- Holds the single ball castor under the tail of a 1.5 kg robot.
- Datum: x from the centre line, y rearward from the robot's middle, z up from the castor's seat. Sizes in mm.
- Castor: a cup 40 across, seating upward at z = 0, with an M8 stem 25 long at (0, 70). Its lock nut is 13 across flats.
- Chassis floor: flat underside at z = 26.5, rear edge at y = 65. M3 screws at (±25.4, 31.75) and (±25.4, 57.15).
- The cup must stay the rearmost part, since it meets walls first.
- Loads: 87 N upward at the stem when someone leans on the robot; 7 N forward on the cup when it backs against a wall, besides bumps.
- Indoor floors; 500 a year.

The castor sits 26.5 mm below the floor and 5 mm behind its edge. A bent hat section bridges both distances: a web for the castor, two upright walls, and two flanges under the floor. The walls stand in the direction of travel, so they take a bump in their own plane. They lean back from flanges that end at y = 62 to the stem at y = 70.

Upward load turns the bracket about the flanges' rear edge. The front screws together hold 87 x 8 / 30 = 23 N.

The web is 32 mm wide and 28 mm long, with an 8.5 mm hole. It bends with 87 x 28 / 4 = 609 N mm over 19.5 mm of 1.9 mm sheet, which is 52 MPa. 5052-H32 yields at about 190. Inside, 28 mm between the walls leaves room for the nut.

It is cut by laser, bent four times, flanges first, and anodised.

CAD program (build123d, mm):

```python
"""Castor bracket. A hat section about the castor's stem; its walls lean back from under the case.

The origin is on the stem's axis at the castor's seat, so y = 0 here is y = 70 from the robot's middle.
"""

from build123d import *

PITCH = 12.7
EDGE_R = 1
M3_HOLE = 3.4
CASE_Z = 58.5
BRACKET_T = 1.9
CASTOR_Y = 70
CASTOR_H = 32
HAT_W, HAT_WEB, HAT_REACH, HAT_FRONT, HAT_REAR, STEM_HOLE = 32, 28, 31, 26, 62, 8.5  # its bracket
HAT_H = CASE_Z - CASTOR_H
CASTOR_BOLTS = [(x * PITCH, y * PITCH) for x in (-2, 2) for y in (2.5, 4.5)]

t, bend, half = BRACKET_T, 2 * BRACKET_T, HAT_W / 2
front, rear = HAT_FRONT - CASTOR_Y, HAT_REAR - CASTOR_Y
with BuildPart() as bracket:
    with BuildSketch(Plane.XZ) as section:
        Polygon((0, 0), (half, 0), (half, HAT_H - t), (HAT_REACH, HAT_H - t), (HAT_REACH, HAT_H), (half - t, HAT_H), (half - t, t), (0, t), align=None)
        for x, z, radius in ((half, 0, bend), (half - t, t, t), (half, HAT_H - t, t), (half - t, HAT_H, bend)):
            fillet(section.vertices().sort_by_distance((x, z, 0))[0], radius)
        mirror(about=Plane.YZ)
    extrude(amount=CASTOR_Y, both=True)
    with BuildSketch(Plane.YZ):
        Polygon((-HAT_WEB / 2, 0), (HAT_WEB / 2, 0), (HAT_WEB / 2, bend), (rear, HAT_H - bend), (rear, HAT_H), (front, HAT_H), (front, HAT_H - bend), (-HAT_WEB / 2, bend), align=None)
    extrude(amount=HAT_W, both=True, mode=Mode.INTERSECT)
    corners = bracket.edges().filter_by(Axis.Z).group_by(Axis.X)
    fillet(corners[0] + corners[-1], 2 * EDGE_R)
    Hole(STEM_HOLE / 2)
    with Locations(*[(x, y - CASTOR_Y) for x, y in CASTOR_BOLTS]):
        Hole(M3_HOLE / 2)

result = bracket.part
```
